Each drive has two choke coils, wound from copper foil 80 mm wide, and this part brings 100 A to the innermost turn of one; with 4,000 drives a year, 8,000 are needed. It lies between the flat front of the bobbin and the first turn, leaves through a 19 mm slot in the bobbin's flange, and meets a copper bar whose rear face is 3 mm in front of the bobbin's face. Along the coil's axis from its middle, the earthed steel core ends at 76.5 mm and the bar's M6 screw sits at 97 mm, where only the front can be reached in the finished drive.

The way from the first turn to the bar is straight, so a flat strip does it. I blank it from 3 mm copper ETP: the thickness fills the step between bobbin and bar, and no fold is needed. At 8,000 a year a piercing and blanking tool pays.

The strip is 18 mm wide, which leaves 0.5 mm on each side in the flange's slot. It carries 100 / (18 x 3) = 1.9 A/mm². Its length of 147.5 mm runs from just past the foil's far edge to 10 mm beyond the screw, so the foil can be welded to it across its full 80 mm.

An 8.7 mm hole takes a pressed-in M6 nut at the rear, since no spanner gets there later. Beside the hole 9.3 mm of width remain, or 100 / (9.3 x 3) = 3.6 A/mm². The nut, 11 mm across, stays 15 mm clear of the core. The copper is tinned after welding, for the bolted joint.

The model, in FreeCAD:

```python
"""Start lead."""

import FreeCAD as App
import Part
from FreeCAD import Vector

CLINCH = {4: (5.4, 7.9, 2), 5: (6.4, 8.7, 2), 6: (8.7, 11, 4)}  # clinch nuts: hole, body, height
BOBBIN_FLANGE = 2
BOBBIN_L = 91
COIL_L = BOBBIN_L - 2 * BOBBIN_FLANGE
BAR_T = 3
START_LEAD_Y = -97
LEAD_W = 18

y0 = START_LEAD_Y - 10
y1 = COIL_L / 2 - 3

lead = Part.makeBox(LEAD_W, y1 - y0, BAR_T, Vector(-LEAD_W / 2, y0, 0))
corners = [e for e in lead.Edges if e.BoundBox.ZLength > BAR_T / 2]
lead = lead.makeFillet(1.5, corners)

hole = Part.makeCylinder(CLINCH[6][0] / 2, BAR_T + 2, Vector(0, START_LEAD_Y, -1))
lead = lead.cut(hole)

result = lead
Part.show(result)
```
